A small gearmotor rolls a camera head through one pair of spur gears, and this is the gear on the motor's shaft. Its mate has 36 teeth of module 0.6 and 20° pressure angle, 5 mm wide, on an axis 16.5 mm away; from the mate's toothed end face, the motor's 4 mm shaft, with a flat 0.5 mm deep, comes from behind and ends at 0.5, the motor's plate begins at 11.5, and from 5 to 10 the mate has a hub of 18 mm diameter. The camera may need 1.5 N m, which is 0.79 N m here; the housing is dry and sealed, and 200 are made a year.

The centre distance leaves no choice of teeth: 2 × 16.5/0.6 − 36 = 19. That is above 17, so the teeth are not undercut.

At the pitch radius of 5.7 mm, 0.79 N m is a tooth force of 139 N. Over 5 mm of face it bends the tooth with about 139/(5 × 0.6 × 0.31) = 149 MPa. Hardened 42CrMo4 carries this easily and resists wear, which matters because this gear turns nearly twice as fast as its mate.

The teeth are hobbed. The hub behind them is 9.5 mm in diameter, just under the 9.9 mm root, so the hob can run out over it. It also passes the mate's hub with 2.7 mm to spare.

The whole gear is 10 mm long and stays 1.5 mm clear of the motor's plate. An M3 hole in the hub, 7.5 mm from the toothed end, takes a set screw on to the shaft's flat. Each tooth is thinned by 0.05 mm for backlash.

The model, in build123d:

```python
"""Roll pinion."""

import math
from build123d import *

MODULE = 0.6
PINION_TEETH = 19
BACKLASH = 0.05
GEAR_FACE = 5
GEAR_L = 10
PINION_HUB = 9.5
PINION_BORE = 4
MAGNET_D = 3
MAGNET_T = 1
GEAR_SCREW = (GEAR_FACE + GEAR_L) / 2
UP = (Align.CENTER, Align.CENTER, Align.MIN)
DOWN = (Align.CENTER, Align.CENTER, Align.MAX)


def polar(radius, degrees):
    return radius * math.cos(math.radians(degrees)), radius * math.sin(math.radians(degrees))


def face_at(origin, normal):
    """A place on a face, its z out of the metal."""
    return Plane(origin, z_dir=normal).location


def bored(diameter, depth):
    Cylinder(diameter / 2, depth, align=DOWN, mode=Mode.SUBTRACT)


def gear_outline(teeth):
    """Involute, 20 degrees, with a tooth on +x."""
    pitch = MODULE * teeth / 2
    base, tip, root = pitch * math.cos(math.radians(20)), pitch + MODULE, pitch - 1.25 * MODULE

    def involute(radius):
        angle = math.acos(min(base / radius, 1))
        return math.tan(angle) - angle

    def flank(radius):
        return math.degrees((math.pi * MODULE / 2 - BACKLASH) / (2 * pitch) + involute(pitch) - involute(radius))

    radii = (root, pitch - 0.3 * MODULE, tip)
    with BuildSketch() as flat:
        with BuildLine():
            for k in range(teeth):
                at, step = k * 360 / teeth, 360 / teeth
                for s in (-1, 1):
                    ThreePointArc(*[polar(r, at + s * flank(r)) for r in radii])
                ThreePointArc(polar(tip, at - flank(tip)), polar(tip, at), polar(tip, at + flank(tip)))
                ThreePointArc(polar(root, at + flank(root)), polar(root, at + step / 2), polar(root, at + step - flank(root)))
        make_face()
    return flat.sketch


teeth = PINION_TEETH
hub = PINION_HUB
bore = PINION_BORE
magnet = False

with BuildPart() as gear:
    extrude(gear_outline(teeth), amount=GEAR_FACE)
    Cylinder(hub / 2, GEAR_L, align=UP)
    Hole(bore / 2)
    with Locations(face_at((hub / 2, 0, GEAR_SCREW), (1, 0, 0))):
        bored(3, hub / 2)
    if magnet:
        with Locations(face_at((-hub / 2, 0, GEAR_SCREW), (-1, 0, 0))):
            bored(MAGNET_D + 0.1, MAGNET_T)
            with Locations((0, 0, -MAGNET_T)):
                Cone(0, MAGNET_D / 2, 0.3 * MAGNET_D, align=DOWN, mode=Mode.SUBTRACT)  # the drill's point

result = gear.part
```
